- Mounts a colour changer, with its flush valves and regulator, on a robot's forearm.
- Datum: x along the forearm, z up; the plate stands upright.
- Behind: a 40 mm slotted rail, z = 36 to 76, with M6 slot nuts at x = 690 and 905, z = 56.
- In front, flat against the plate: valve blocks from x = 562 to 934. M5 screws come from the front at (x, z) = (591, 97), (611, 28), (742, 28), and at x = 761, 827 and 925 with z = 28 and 94.
- Between rail and blocks: 6 mm.
- Thin pilot tubes leave backward above z = 78, from x = 620 to 748.
- About 4 kg, shaken at up to 4 g.
- 400 a year.

Nine block screws and two rail screws have to meet in one flat piece, and the load is only about 4 x 4 x 9.81 = 160 N. A laser-cut plate of 5052 aluminium does this without bends. It is 372 x 87 mm.

The 6 mm thickness fills the given space and holds the M5 threads, which are tapped right through in a jig. No nuts are needed behind the plate.

The two M6 rail screws are countersunk from the front, so their heads don't lift the blocks. They go in first, and the blocks then cover them.

Behind the colour valves the top edge is cut down to z = 76 from x = 620 to 748. Without this notch the plate would stand in the way of the pilot tubes. Its inner corners have a radius of 4 mm.

The model, in OpenSCAD:

```openscad
// Valve plate, drawn lying flat: x runs along the forearm, y is the brief's z, and the thickness runs from the valves' side at z = 0 to the rail's side at z = 6.

$fn = 96;
eps = 0.01;

CLEAR_M6 = 6.6;  // ISO 273

RAIL_Z = 56;
RAIL_NUTS = [690, 905];

VALVES_PLATE = [562, 934, 17, 104];
VALVES_THICK = 6;
VALVES_FIX = [[591, 97], [611, 28], [742, 28]];
VALVES_BLOCKS = [781, 847];
VALVES_REGULATOR = 907;
VALVES_Z = 61;
VALVES_SCREWS = 66;

STACK_COLOURS = 4;
STACK_PITCH = 29;
STACK_TOP = 78;
STACK_END_PLATE = 12;

STACK_REAR = 620;
STACK_END = STACK_REAR + STACK_COLOURS * STACK_PITCH;
STACK_FRONT = STACK_END + STACK_END_PLATE;

BLOCK_SCREWS = [
    for (x = [for (b = VALVES_BLOCKS) b - 20, VALVES_REGULATOR + 18], s = [-1, 1])
        [x, VALVES_Z + s * VALVES_SCREWS / 2]
];

corner_r = 2;
notch_r = 4;

// A hole for an ISO 10642 countersunk screw, with its head at z = 0.
module sunk(m, clear, depth) {
    lead = (2.24 * m - clear) / 2;
    translate([0, 0, -eps])
        cylinder(d = clear, h = depth + eps);
    translate([0, 0, -eps])
        cylinder(r1 = clear / 2 + lead + eps, r2 = clear / 2, h = lead + eps);
}

module tapped_through(m, thick) {
    translate([0, 0, -eps])
        cylinder(d = m, h = thick + 2 * eps);
}

module outline() {
    x0 = VALVES_PLATE[0];
    x1 = VALVES_PLATE[1];
    z0 = VALVES_PLATE[2];
    z1 = VALVES_PLATE[3];
    // lets the pilot tubes out behind the stack
    notch = [
        [STACK_FRONT, z1],
        [STACK_FRONT, STACK_TOP - 2],
        [STACK_REAR, STACK_TOP - 2],
        [STACK_REAR, z1]
    ];

    offset(r = corner_r) offset(delta = -corner_r)
        offset(r = -notch_r) offset(delta = notch_r)
            polygon(concat([[x0, z0], [x1, z0], [x1, z1]], notch, [[x0, z1]]));
}

module valve_plate() {
    difference() {
        linear_extrude(VALVES_THICK) outline();

        // rail screws
        for (x = RAIL_NUTS)
            translate([x, RAIL_Z, 0]) sunk(6, CLEAR_M6, VALVES_THICK + 1);

        // block threads
        for (p = concat(VALVES_FIX, BLOCK_SCREWS))
            translate(p) tapped_through(5, VALVES_THICK);
    }
}

valve_plate();
```
